This is the body-side half of a toy robot's left thigh, and it carries the hip joint. Measure x from the leg's seam toward the body's middle, y backward from the hip axle and z up from the floor.

- **Hip:** axle at z 151. The pelvis wall has an 18.4 mm bore and its outer face is at x 23.6. Beyond it, at x 40, is the face of a 4 mm detent wheel. The wheel has four 4.56 mm holes on a 6.4 mm radius at 45 degrees, and two 2.6 mm screws at y ±4 with their heads on our side. The pelvis's underside is at z 137, and the torso leans up to 8 degrees forward about the axle.
- **Outer half:** meets at x 0. Its screw tubes reach x 11.2, with their seats at x 10, at (y −10, z 133) and (11, 131).
- **Knee:** a socket for y −7 to 11, from z 88.5 up and 13 deep. An 8.4 mm screw tube crosses it at (2, 97.5). The shin's top edge is lowest at y −2, at about z 114, and climbs to 121 at y −20 and 116 at y 20.
- **Waist:** its underside is at z 171.5.

Loads are 58 N down at the hip and 1 N m of twist. We need 60,000 a year.

The hip must turn freely in the pelvis and still pass 1 N m into the wheel. I mould the half shell in ABS with its journal in one piece, so the joint needs no separate axle.

The journal is 18 mm at its root and drafts to 17.4 mm at the wheel. It is hollow with a 1.8 mm end wall, and the screw heads bear inside it. Four 4.4 mm pegs, 1.9 mm long, enter the wheel. Each takes 1 / (4 × 0.0064) = 39 N, or 2.6 MPa in shear, so the screws only clamp.

Ribs in a cross tie the journal to the thigh's shell. A flat at x 23.1 leaves 0.5 mm to the pelvis.

The knee tongue has 2.6 mm walls, against 1.8 mm elsewhere, because the shin grips it there. A 9.8 mm hole lets the knee's screw tube through. Two bosses meet the outer half's tubes at x 10.

CAD program (build123d, mm):

```python
"""Left inner thigh. It is drawn on +X, where x is the brief's, and mirrored at the end: in the result the body's middle lies toward -X."""

import functools
import math
from build123d import *

def flipped(corners):
    return [(-u, *rest) for u, *rest in reversed(corners)]


def both(corners):
    """A whole outline from its right half."""
    return [*corners, *(c for c in flipped(corners) if c[0])]


def pair(corners):
    return [corners, flipped(corners)]


def shifted(corners, du, dv):
    return [(u + du, v + dv, *rest) for u, v, *rest in corners]


def rectangle(u0, u1, v0, v1, radius=0):
    return [(u0, v0, radius), (u1, v0, radius), (u1, v1, radius), (u0, v1, radius)]


WALL = 1.8
RIB = 1.2
DRAFT = 1.2
PIN_DRAFT = 0.8
PILOT_D, CLEAR_D, BOSS_D = 2.1, 2.9, 5.6
WELL_D = 8.2
LEG_X = 42
HIP_Z = 151
KNEE = (2, 97.5)
GROOVE_DEEP = 0.7
THIGH_ROWS = [(112, -24, 24, 29.8, 0.72), (126, -23.2, 23.3, 28.7, 0.72), (140, -22, 22, 26.7, 0.72), (152, -20.6, 20.6, 23.5, 0.72), (161, -17.4, 17.4, 19, 0.74), (166.5, -12.7, 12.7, 15, 0.78), (170.6, -6.4, 6.4, 11, 0.8)]
THIGH_INSIDE = [(29.9, 0.72), (28.8, 0.76), (28, 0.85), (28, 0.92), (28, 0.94), (28, 0.95), (28, 0.95)]  # height and fullness of the inner half's rows
THIGH_HEM = [(-40, 100), (-40, 130), (-2, 114.5), (40, 119), (40, 100)]
PELVIS_WAY = [(-40, 113), (-7, 132.5), (40, 134.5), (40, 190), (-40, 190)]
THIGH_FACE = 23.1  # from the seam to the flat beside the pelvis
THIGH_PLATE = both([(0, 119), (12.6, 119.3), (9.6, 135), (0, 135.4)])
THIGH_GROOVE_W = 1.6
THIGH_TONGUE, THIGH_TONGUE_W, THIGH_TONGUE_WALL = [(-7, 88.5, 3), (11, 88.5, 3), (11, 124), (-7, 124)], 13, 2.6
THIGH_SCREWS, THIGH_SEAT = [(-10, 133), (11, 131)], -10
THIGH_RIBS = [(-5.8, (127.4, 127.4)), (9.8, (128, 126.2))]  # y, and the top in the outer and the inner half; they carry the tongue's walls on
JOURNAL_RIBS = [rectangle(-0.5, 0.5, 126, HIP_Z - 7.9), rectangle(-0.5, 0.5, HIP_Z + 7.9, 175), *pair(rectangle(7.9, 26, HIP_Z - 0.5, HIP_Z + 0.5))]
HIP_JOURNAL_D, HIP_WHEEL_T, HIP_SCREW_Y, HIP_PEG_R, HIP_PEG_D = 18, 4, 4, 6.4, 4.4
HIP_PEGS = (45, 135, 225, 315)


def point(axis, u, v, at):
    return Vector(*{"X": (at, u, v), "Y": (u, at, v), "Z": (u, v, at)}[axis])


def swung(corner, angle, about=(0, 0)):
    u, v, *rest = corner
    c, s = math.cos(math.radians(angle)), math.sin(math.radians(angle))
    return (about[0] + u * c - v * s, about[1] + u * s + v * c, *rest)


def neighbours(corners):
    """Each corner with its radius and the directions of the edges that come and go."""
    spots = [Vector(c[0], c[1]) for c in corners]
    for i, corner in enumerate(corners):
        come, go = spots[i] - spots[i - 1], spots[(i + 1) % len(spots)] - spots[i]
        yield spots[i], corner[2] if len(corner) > 2 else 0, come.normalized(), go.normalized()


def inset(corners, by):
    """The outline moved inward."""
    hand = math.copysign(1, sum(a[0] * b[1] - a[1] * b[0] for a, b in zip(corners, [*corners[1:], corners[0]])))
    moved = []
    for spot, radius, come, go in neighbours(corners):
        spot += Vector(-come.Y - go.Y, come.X + go.X) * (hand * by / (1 + come.dot(go)))
        convex = math.copysign(1, come.cross(go).Z * hand)
        moved.append((spot.X, spot.Y, radius and max(radius - convex * by, 0.3)))
    return moved


def edges_of(axis, corners, at):
    runs = []
    for spot, radius, come, go in neighbours(corners):
        half = math.acos(max(-1, min(1, come.dot(go)))) / 2
        reach = radius * math.tan(half)
        run = [spot - come * reach, spot + (go - come).normalized() * (radius / math.cos(half) - radius), spot + go * reach] if radius else [spot]
        runs.append([point(axis, p.X, p.Y, at) for p in run])
    edges = []
    for run, following in zip(runs, [*runs[1:], runs[0]]):
        if len(run) == 3:
            edges.append(Edge.make_three_point_arc(*run))
        edges.append(Edge.make_line(run[-1], following[0]))
    return edges


def sketch(axis, corners, at):
    """An outline as a face across an axis."""
    return Face(Wire(edges_of(axis, corners, at)))


def faceted(axis, rows):
    """A ruled loft through outlines: rows of (place along the axis, outline)."""
    return Solid.make_loft([sketch(axis, corners, at).outer_wire() for at, corners in rows], ruled=True)


def prism(axis, corners, start, end, draft=DRAFT):
    """An outline extruded from start to end, narrowing by the draft."""
    if not draft:
        return Solid.extrude(sketch(axis, corners, start), point(axis, 0, 0, end - start))
    return faceted(axis, [(start, corners), (end, inset(corners, abs(end - start) * math.tan(math.radians(draft))))])


def turned(axis, centre, profile):
    """A revolve about a line along the axis: corners of (radius, place along the axis). The seam lies aslant, off every parting."""
    spots = [point(axis, *swung((r, 0), 37, centre), at) for r, at in profile]
    return Solid.revolve(Face(Wire.make_polygon(spots)), 360, Axis(point(axis, *centre, 0), point(axis, 0, 0, 1)))


def taper(length, draft=PIN_DRAFT):
    return abs(length) * math.tan(math.radians(draft))


def post(axis, centre, d, start, end, draft=PIN_DRAFT):
    """A round post or core pin, d across at its start."""
    return turned(axis, centre, [(0, start), (d / 2, start), (d / 2 - taper(end - start, draft), end), (0, end)])


def boss(axis, centre, top, root, bore=PILOT_D, d=BOSS_D):
    """A screw boss, cored to its root, with a lead-in."""
    lead, grow = math.copysign(0.4, root - top), taper(root - top)
    return turned(axis, centre, [(bore / 2 + 0.3, top), (d / 2, top), (d / 2 + grow, root), (bore / 2 - grow, root), (bore / 2, top + lead)])


def rib(axis, corners, tip, root):
    """A rib with that outline at its tip, growing toward its root."""
    return prism(axis, corners, tip, root, -PIN_DRAFT)


def hull(pull, rows, wall=0.0, side=1, parting=0.0, ruled=False):
    """A smooth half body on one side of its parting. With wall: the room inside it (or, negative, a skin over it), which runs 1 past the parting."""
    rows = [r if len(r) == 5 else (r[0], -r[1], *r[1:]) for r in rows]
    last, sections = len(rows) - 1, []
    for i, (z, u0, u1, high, full) in enumerate(rows):
        before, after = rows[max(i - 1, 0)], rows[min(i + 1, last)]
        inward = [wall * min(math.hypot(1, (after[k] - before[k]) / (after[0] - before[0])), 2) for k in (1, 2, 3)]
        u0, u1, high, low = u0 + inward[0], u1 - inward[1], high - inward[2], -1.0 * (wall > 0)
        end, middle, tilt = (i == 0) - (i == last), (u0 + u1) / 2, (rows[0][0] + rows[last][0] - 2 * z) / (rows[last][0] - rows[0][0])
        knee = low + full * (high - low)
        lean = taper(knee - low, 1.7)
        flanks = [[(u, low), (u + s * lean, knee), (middle + (u - middle) * full, high), (middle, high)] for u, s in ((u0, 1), (u1, -1))]
        curves = [[point(pull, u, z + end * wall + tilt * h * taper(1, DRAFT), parting + side * h) for u, h in flank] for flank in flanks]
        sections.append(Wire([Edge.make_bezier(*curves[0]), Edge.make_bezier(*curves[1][::-1]), Edge.make_line(curves[1][0], curves[0][0])]))
    return Solid.make_loft(sections, ruled=ruled)


def one(shape):
    return Compound(shape) if isinstance(shape, list) else shape


def union(shapes):
    return one(shapes[0].fuse(*shapes[1:])) if shapes[1:] else shapes[0]


def less(shape, tools):
    return one(shape.cut(*tools))


def common(shape, other):
    return Compound(one(shape.intersect(other)).solids())


def draped(body, corners):
    """Points along each edge of an outline, laid on the front of a body that is the same left and right."""
    def laid(p):
        hits = body.find_intersection_points(Axis((abs(p.X) + 0.01, -200, p.Z), (0, 1, 0)))
        return Vector(p.X, min(hit.Y for hit, _ in hits), p.Z)
    return [[laid(edge @ (k / 3)) for k in range(4)] for edge in edges_of("Y", corners, 0)]


def bevelled(body, skin, corners, bevel):
    """A tool along Y whose wall slopes from an outline on the body to a smaller one on a second skin."""
    foot, top = draped(body, corners), draped(skin, inset(corners, bevel))
    rings = [[[p + (q - p) * t for p, q in zip(a, b)] for a, b in zip(foot, top)] for t in (-0.3, 1.3)]
    depths = [p.Y for ring in rings for edge in ring for p in edge]
    ends = [max(depths) + 2, min(depths) - 3][::1 if skin.volume > body.volume else -1]
    caps = [[[Vector(p.X, y, p.Z) for p in edge] for edge in ring] for ring, y in zip(rings, ends)]
    return Solid.make_loft([Wire([Edge.make_spline(edge, parameters=[0, 1, 2, 3]) for edge in ring]) for ring in (caps[0], *rings, caps[1])], ruled=True)


def raised(body, skin, outlines, bevel):
    """Bevelled pads that stand up to a second skin over the body."""
    return [s for corners in outlines for s in common(bevelled(body, skin, corners, bevel), skin).solids()]


def beyond(shapes, axis, parting, side):
    """What stands out over the parting of a half shell that lies on that side."""
    air = prism(axis, rectangle(-400, 400, -400, 400), parting, parting - side * 100, 0)
    return [s for shape in shapes if (part := shape.intersect(air)) for s in one(part).solids()]


def thigh_rows(inner):
    return [(*row[:3], *inside) for row, inside in zip(THIGH_ROWS, THIGH_INSIDE)] if inner else THIGH_ROWS


def thigh_bodies(wall, inner):
    """The half on +X: the thigh above its hem, the tongue that goes into the knee and, on the inner half, the hip's journal."""
    cuts = [prism("X", shifted(THIGH_HEM, 0, wall * 1.1), -2, 40, -PIN_DRAFT)]
    tongue_wall = wall and THIGH_TONGUE_WALL
    bodies = [prism("X", inset(THIGH_TONGUE, tongue_wall), -(wall > 0), THIGH_TONGUE_W - tongue_wall, PIN_DRAFT)]
    if inner:
        cuts.append(prism("X", inset(PELVIS_WAY, -wall), THIGH_FACE - wall, 40, -DRAFT))
        bodies.append(post("X", (0, HIP_Z), HIP_JOURNAL_D - 2 * wall, THIGH_FACE - 5, LEG_X - HIP_WHEEL_T / 2 - wall, DRAFT if wall else PIN_DRAFT))
    return [less(hull("X", thigh_rows(inner), wall), cuts), *bodies]


@functools.cache
def thigh_skin(inner):
    rows = thigh_rows(inner)
    plates = raised(hull("X", rows), hull("X", rows, -1), [THIGH_PLATE], 1.1)
    cuts = [one(hull("X", rows, by).intersect(Plane.YZ.offset(x))).face().outer_wire() for by, x in ((GROOVE_DEEP + 0.3, -0.3), (-0.2, THIGH_GROOVE_W + 0.1))]
    groove = less(prism("X", rectangle(-30, 30, 120, 175), -0.2, THIGH_GROOVE_W, 0), [Solid.make_loft(cuts, ruled=True)])
    with BuildPart() as skin:
        add(thigh_bodies(0, inner))
        add([less(plate, [prism("X", shifted(THIGH_HEM, 0, 0.3), -2, 40, -PIN_DRAFT)]) for plate in plates])
        add(groove, mode=Mode.SUBTRACT)
    return skin.part


def thigh_half(inner, fittings, holes):
    ribs = [rectangle(y - RIB / 2, y + RIB / 2, THIGH_ROWS[0][0], tops[inner]) for y, tops in THIGH_RIBS]
    ribs = [rib("X", outline, 0.3, 35) for outline in ribs + JOURNAL_RIBS * inner]
    with BuildPart() as half:
        add(thigh_skin(inner))
        add(less(union(thigh_bodies(WALL, inner)), [*ribs, *fittings]), mode=Mode.SUBTRACT)
        if standing := beyond(fittings, "X", 0, 1):
            add(standing)
        add([post("X", KNEE, WELL_D + 1.6, THIGH_TONGUE_W - 3, THIGH_TONGUE_W + 1, 0), *holes], mode=Mode.SUBTRACT)
    return half.part


def inner_thigh(takes_thread):
    """Four pegs key each journal to the hip wheel, and two screws draw the journals together."""
    end = LEG_X - HIP_WHEEL_T / 2
    screws = [(y, HIP_Z) for y in (-HIP_SCREW_Y, HIP_SCREW_Y)]
    fittings = [boss("X", at, -THIGH_SEAT, 32) for at in THIGH_SCREWS]
    if takes_thread:
        fittings += [post("X", at, BOSS_D + 0.8, end - 8, end, -PIN_DRAFT) for at in screws]
    holes = [post("X", at, PILOT_D if takes_thread else CLEAR_D, end + 1, end - 9) for at in screws]
    with BuildPart() as thigh:
        add(thigh_half(True, fittings, holes))
        add([post("X", swung((HIP_PEG_R, 0), angle, (0, HIP_Z)), HIP_PEG_D, end, end + HIP_WHEEL_T / 2 - 0.1, 2) for angle in HIP_PEGS])
    return thigh.part


with BuildPart() as thigh:
    add(inner_thigh(False).mirror(Plane.YZ))

result = thigh.part
```
